Design the hind leg of a 5 g toy insect that hops along because a motor inside shakes it. The leg is both support and spring. One shape must serve left and right, 400,000 a year.

Datum: the point in the plastic trunk where the leg's upright root meets its outward run.

- Above the datum: an upright hole of 0.65 mm, starting 1.1 mm up. The solar panel closes it at 5.3 mm.
- Outward from the datum: a slot nearly 2 mm long, open below, closing to 0.7 mm wide at datum height.
- Floor contact: about 20.8 mm out in the slot's direction and 14.9 mm down.
- Shaking: 0.13 N at 150 Hz.
- Handling: a 1 N sideways pinch at the tip must leave no lasting bend.
- Children over 3 handle it, so no sharp ends.

A pinch at the tip, 23.8 mm out and 14.2 mm down on the far side of the toe's eye, puts at most 1 N x 27.8 mm = 27.8 N mm on the root. Round wire of 0.7 mm has a section modulus of 0.0337 mm³, so the stress is 825 MPa. Hard-drawn 301 stainless yields near 1,500 MPa and does not rust in the hand. The shaking adds 0.13 x 20.8 / 0.0337 = 80 MPa before any resonance, which is low for this wire in fatigue.

The same 0.7 mm presses into the 0.65 mm hole and fits the slot's throat. The root is 5 mm long and ends 0.3 mm below the panel.

All bends lie in one plane at 1 mm radius, which makes left and right identical and suits a wire former. The thigh runs 14.2 mm, the shin 15.7 mm, raked 22 degrees outward, and a 2.6 mm foot ends in a closed eye, turned up from the floor. Both ends are chamfered by 0.1 mm. The panel shuts in the root's end, but a plain toe would still be a sharp end: at 0.7 mm it enters the 1.02 x 1.15 mm opening of the toy trade's sharp-point tester. So the wire runs on past the foot and turns up through 270 degrees in the leg's plane, at the same 1 mm bend radius, until its cut end faces the foot with a gap of 0.05 mm. The eye is 2.7 mm across, too big for that opening.

The part in CadQuery (millimetres):

```python
"""Rear leg."""

import math
import cadquery as cq

WIRE_D, BEND_R, FOOT_L, WIRE_CHAMFER = 0.7, 1, 2.6, 0.1
ROOT_L = 5
TOE_GAP = 0.05  # between the cut end of the toe's eye and the foot
LEGS = {"front": (11.2, 10.1, 9), "middle": (10.7, 10.1, 18), "rear": (14.2, 15.7, 22)}  # thigh, shin, rake of the shin


def leg_corners(kind):
    """Top of the root, hip, knee, ankle and toe, in the leg's plane."""
    thigh, shin, rake = LEGS[kind]
    reach, drop = thigh + shin * math.sin(math.radians(rake)), shin * math.cos(math.radians(rake))
    return [(0, 0, ROOT_L), (0, 0, 0), (thigh, 0, 0), (reach, 0, -drop), (reach + FOOT_L, 0, -drop)]


def toe_eye(kind):
    """Start, top and near side of the eye that turns up from the toe, and its cut end just above the foot."""
    x, _, z = leg_corners(kind)[-1]
    return [(x, 0, z), (x, 0, z + 2 * BEND_R), (x - BEND_R, 0, z + BEND_R), (x - BEND_R, 0, z + WIRE_D / 2 + TOE_GAP)]


kind = "rear"

bends = cq.Wire.makePolygon([cq.Vector(*p) for p in leg_corners(kind)]).fillet(BEND_R)
start, top, near, end = [cq.Vector(*p) for p in toe_eye(kind)]
path = cq.Wire.assembleEdges(
    [*bends.Edges(), cq.Edge.makeThreePointArc(start, top, near), cq.Edge.makeLine(near, end)]
)

leg = (
    cq.Workplane("XY", origin=(0, 0, ROOT_L))
    .circle(WIRE_D / 2)
    .sweep(path)
    .faces("%PLANE")
    .edges()
    .chamfer(WIRE_CHAMFER)
)

result = leg
```
